- Shuts a lead screw into its housing in a prosthetic finger or thumb, guides its rear end and takes its rearward thrust.
- Distances run from the motor's front face along the screw.
- Motor plate: 0 to 1.5 mm. It must carry no thrust.
- Screw hub: stainless steel, 7.96 mm across, from 2.7 mm to the thrust bearing at 7 mm. The motor's 3 mm shaft enters it from behind.
- The 11 mm thrust bearing goes in first, through the same mouth. The aluminium housing is 14 mm wide.
- A 0.9 mm key must reach the hub's set screw from the side at 5.5 mm.
- Thrust toward the motor: 430 N, from a knock on the back of the finger.
- Greased, slow turning; it must come out for repair. 600 a year.

The part has to be wider than the 11 mm bearing and narrower than the 14 mm housing, so it screws in with an M12 by 0.5 thread. The fine pitch gives more than three turns in 1.8 mm. A 13 mm flange stops it at a set depth, 0.1 mm clear of the motor plate.

Its 1 mm floor takes the thrust. The hub bears about 0.85 mm inside the bore's edge and bends the floor: 6 × 430 N × 0.85 mm / (π × 8 mm × 1 mm²) = 87 MPa. The hub has 0.1 mm end float above it and runs in an 8 mm bore. Phosphor bronze suits a stainless hub. The rim ends at 4.8 mm, behind the set screw's key.

A 5 mm hexagon broached through the floor does two jobs: the motor's shaft passes through it, and a common key tightens the cup before the motor goes on. Bore, flange and thread are turned in one chucking, so they run true.

The model, in CadQuery:

```python
"""Bearing cup."""

import math

import cadquery as cq

PLATE_T = 1.5
CUP_FROM = PLATE_T + 0.1
CUP_FLOOR = 1
CUP_END = 4.8
CUP_THREAD = (12, 0.5)
CUP_RELIEF = (11.3, 0.9)
CUP_FLANGE = (13, 0.5)
CUP_KEY = 5
HUB_D = 8


def turn(outside, inside):
    """Revolves a profile of (length, radius) points, with its bore."""
    half = cq.Plane(origin=(0, 0, 0), xDir=(0, 0, 1), normal=(0, 1, 0))
    return cq.Workplane(half).polyline(outside + inside[::-1]).close().revolve(360, (0, 0), (1, 0))


CUP_SEAT = CUP_FROM + CUP_FLANGE[1]
CUP_THREAD_FROM, CUP_R, CUP_RELIEF_R, CUP_PILOT = CUP_SEAT + CUP_RELIEF[1], CUP_THREAD[0] / 2, CUP_RELIEF[0] / 2, CUP_KEY + 0.1
CUP = ([(CUP_FROM, CUP_FLANGE[0] / 2), (CUP_SEAT, CUP_FLANGE[0] / 2), (CUP_SEAT, CUP_RELIEF_R), (CUP_THREAD_FROM, CUP_RELIEF_R), (CUP_THREAD_FROM, CUP_R), (CUP_END - 0.2, CUP_R),
        (CUP_END, CUP_R - 0.2)],
       [(CUP_FROM, CUP_PILOT / 2), (CUP_FROM + CUP_FLOOR, CUP_PILOT / 2), (CUP_FROM + CUP_FLOOR, HUB_D / 2), (CUP_END - 0.3, HUB_D / 2), (CUP_END, HUB_D / 2 + 0.3)])


def hex_socket(z, flats, depth):
    r = flats / 2 / math.cos(math.pi / 6)
    corners = [(r * math.cos(i * math.pi / 3), r * math.sin(i * math.pi / 3)) for i in range(6)]
    return cq.Workplane("XY", origin=(0, 0, z)).polyline(corners).close().extrude(-depth)


cup = turn(*CUP).cut(hex_socket(CUP_FROM + CUP_FLOOR, CUP_KEY, CUP_FLOOR))

result = cup
```
